Each of a vehicle's six flooded thrusters needs a streamlined end on its propeller hub, which turns either way at up to 3,800 rpm in fresh or salt water, down to 100 m; that makes 9,000 a year. The hub's end face, our datum, is 32 mm across and has a raised ring 28.2 mm in outside diameter, 25.4 inside and 1.2 high to centre the piece, and two 2.7 mm holes 8 mm either side of the axis lead to M2.5 threads in the motor's rotor, which start 2.2 mm below the face and are 3.5 mm deep. The same screws should hold propeller and end piece, and a straight driver must reach them along the axis.

At 100 m a sealed cap would carry 1 MPa, so this one floods. A 2.5 mm hole in the tip and two notches at the rim, 4 × 4.2 mm, let air out whichever end is up; the centring ring covers the first 1.2 mm of each notch and leaves 3 mm open. Then a wall of 1.8 mm at rim and tip and 1.5 mm between them is enough, and PC-ABS can be injection moulded with a plain two-part tool drawn along the axis.

With the rim up, notches 1.5 mm high would be too low: the ring would leave a slot of 0.3 mm, which once wet can hold air back against some 50 mm of water, and the piece is only 33.3 mm long. An opening 3 mm high and 4 mm wide holds it back against less than 10 mm. The notches stand 60° round from the screw pockets; at 45° they would cut the pockets' walls from 1.4 to 1.1 mm. At least 0.5 ml of air still stays inside the ring, but it is open to the water and loads nothing.

The rim matches the hub's 32 mm and its bore fits over the centring ring with 0.1 mm radial play. The curve runs 33.3 mm to the tip.

Two 5 mm pockets go straight down from the outer surface, wide enough for the 4.5 mm head of an M2.5 cap screw. Each ends on a 2.3 mm floor. An M2.5 × 8 screw then passes 2.3 + 2.2 mm and fills the 3.5 mm thread. Pockets and notches are in opposite pairs, which keeps the piece balanced.

The model, in build123d:

```python
"""Pod cone. Z runs from the hub toward the tip; the hub's end face lies at HUB_TOP, z = 14.7."""

import math
from build123d import *

SIDES = (1, -1)
FAR = 500
POD_R = 16
CONE_TIP = 48
POD_WALL, POD_FLOOR = 1.8, 2.3
POD_VENT, POD_NOTCH = 2.5, (4, 4.2, 30)  # the cone floods by a hole in the tip and two notches in the rim: width, height (the hub's ring covers 1.2 of it), angle (clear of the pockets)
CONE_CURVE = [(1, 0), (0.99, 0.35), (0.95, 0.62), (0.3, 0.9), (0.08, 1), (0, 1)]
HUB_TOP, HUB_SCREW_R = 14.7, 8


def spun(profile):
    """A solid of revolution about Z from (radius, height) corners."""
    with BuildPart() as part:
        with BuildSketch(Plane.XZ):
            Polygon(*profile, align=None)
        revolve(axis=Axis.Z)
    return part.part


def post(x, y, d, start, end, draft=0.5):
    """An upright round of diameter d at start, which grows by its draft toward end."""
    far = d / 2 + abs(end - start) * math.tan(math.radians(draft))
    return Pos(x, y) * spun([(0, start), (d / 2, start), (far, end), (0, end)])


def slab(x=(-FAR, FAR), y=(-FAR, FAR), z=(-FAR, FAR)):
    return Solid.make_box(*(max(v) - min(v) for v in (x, y, z)), Plane((min(x), min(y), min(z))))


def tapered(plane, width, height, corner, start, end, draft=1.0):
    """A rounded rectangle on a plane, drawn from start to end and growing by its draft."""
    grow = abs(end - start) * math.tan(math.radians(draft))
    with BuildPart() as part:
        for at, more in ((start, 0), (end, grow)):
            with BuildSketch(plane.offset(at)):
                RectangleRounded(width + 2 * more, height + 2 * more, corner + more)
        loft(ruled=True)
    return part.part


def moulding(forms, *drilled):
    outer, hollow = forms
    with BuildPart() as part:
        add(outer)
        for tool in (hollow, *drilled):
            add(tool, mode=Mode.SUBTRACT)
    return part.part


def pod_end(foot, tip, fullness, wall):
    way, r = math.copysign(1, tip - foot), POD_R - wall
    length = tip - way * wall - foot
    with BuildPart() as part:
        with BuildSketch(Plane.XZ):
            with BuildLine():
                Bezier([(r * across, foot + length * along) for across, along in fullness])
                Polyline((0, foot + length), (0, foot), (r, foot))
            make_face()
        revolve(axis=Axis.Z)
    return part.part


def pod_cap_forms(foot, tip, fullness, pockets=()):
    """A hollow end of the pod; each screw pocket is (place, room for the head, hole)."""
    way = math.copysign(1, tip - foot)
    with BuildPart() as outer:
        add(pod_end(foot, tip, fullness, 0))
        for y, head_d, hole_d in pockets:
            add([post(0, y, head_d, foot + way * POD_FLOOR, tip, 0.6), post(0, y, hole_d, foot, foot + way * POD_FLOOR)], mode=Mode.SUBTRACT)
        add(post(0, 0, POD_VENT, tip - way * 2 * POD_WALL, tip + way, 1), mode=Mode.SUBTRACT)
    with BuildPart() as hollow:
        add(pod_end(foot, tip, fullness, POD_WALL))
        for y, head_d, _ in pockets:
            add(post(0, y, head_d + 2.8, foot, tip, 0.6), mode=Mode.SUBTRACT)
        width, height, angle = POD_NOTCH
        add(Rot(0, 0, angle) * tapered(Plane.XY, 2 * POD_R + 4, width, 0.5, foot + way * height, foot - way, 3))
        add(slab(z=(foot, -way * FAR)))
    return outer.part, hollow.part


def cone_forms():
    return pod_cap_forms(HUB_TOP, CONE_TIP, CONE_CURVE, [(side * HUB_SCREW_R, 5, 2.7) for side in SIDES])


result = moulding(cone_forms())
```
